At the back of a floor-mounted robot's base, a box with a 260 × 174 mm face takes in every cable; this part closes it and holds whatever plugs in there. From the face's centre, the box's opening reaches 110 mm sideways and 67 mm up and down, and six M6 threads lie at x = 0 and ±119, y = ±77. The part carries two bulkhead sockets (cut-outs 35 × 108 and 35 × 82, four M4 screws each on 32 × 130 and 32 × 103), two couplings with M16 necks, an M6 earth point on bare metal and, 15 mm behind, a 62 × 122 board on M3 standoffs spaced 52 × 112. The board's two AA cells, centred 27 mm above its middle, are changed from outside under a 72 × 70 cover with two M4 screws 56 mm apart. Indoors, plugged by hand, 300 a year.

Everything has to fit in front of a 220 × 134 mm opening, so the layout comes first. The sockets stand upright side by side at x = −78 and −22, which leaves 21 mm of plate between their cut-outs. The board goes to x = 74, and the couplings and the earth point share the column at x = 22 between them. A 62 × 40 mm window at (74, 27) opens onto the cells.

I use 4 mm S235 sheet. It takes the M3, M4 and M6 threads directly, with four turns for the M6, so sockets, cover and standoffs need no nuts behind the plate. The outline follows the box's face.

The laser cuts outline, windows and plain holes in one pass. Then the plate is tapped, tumbled to take off the sharp edges that hands meet, and powder-coated with the earth point masked and the ten M4 and four M3 threads plugged, since powder on their flanks would keep the screws and standoffs out.

The model, in CadQuery:

```python
"""Connector plate."""

import cadquery as cq

CLEAR = {3: 3.4, 4: 4.5, 5: 5.5, 6: 6.6, 8: 9, 10: 11, 12: 13.5, 16: 17.5}


def grid(xs, ys):
    return [(x, y) for x in xs for y in ys]


BOX_HALF = 130
BOX_SCREWS = grid([-119, 0, 119], [-77, 77])
# Heavy sockets: (at, screws, window); screws and window: lengths
POWER_INLET, ENCODER_INLET = ((-78, 0), 130, 108), ((-22, 0), 103, 82)  # sizes 24 B and 16 B
INLET_SCREWS = [(at[0] + x, y) for at, screws, _ in (POWER_INLET, ENCODER_INLET) for x, y in grid([-16, 16], [-screws / 2, screws / 2])]
BASE_AIR, BASE_SIGNAL, EARTH_STUD = (22, -44), (22, -8), (22, 44)
BOARD_AT = (74, 0)
BOARD_SCREWS = grid([-26, 26], [-56, 56])
HATCH, HATCH_SCREWS = (BOARD_AT[0], 27), grid([0], [-28, 28])
THICK = 4


def shifted(points, *places):
    return [(x + u, y + v) for u, v in places for x, y in points]


def window(at, width, height):
    return (
        cq.Workplane("XY")
        .center(*at)
        .rect(width, height)
        .extrude(THICK)
        .edges("|Z")
        .fillet(2)
    )


plate = (
    cq.Workplane("XY")
    .rect(2 * BOX_HALF, 2 * 87)
    .extrude(THICK)
    .edges("|Z")
    .fillet(10)
)

for at, _, length in (POWER_INLET, ENCODER_INLET):
    plate = plate.cut(window(at, 35, length))
plate = plate.cut(window(HATCH, 62, 40))

result = (
    plate.faces(">Z")
    .workplane(origin=(0, 0, THICK))
    .pushPoints(BOX_SCREWS)
    .hole(CLEAR[6])
    .pushPoints([BASE_AIR, BASE_SIGNAL])
    .hole(16.3)
    # sockets and cover: M4
    .pushPoints(INLET_SCREWS + shifted(HATCH_SCREWS, HATCH))
    .hole(4)
    # standoffs: M3
    .pushPoints(shifted(BOARD_SCREWS, BOARD_AT))
    .hole(3)
    # earth: M6
    .pushPoints([EARTH_STUD])
    .hole(6)
)
```
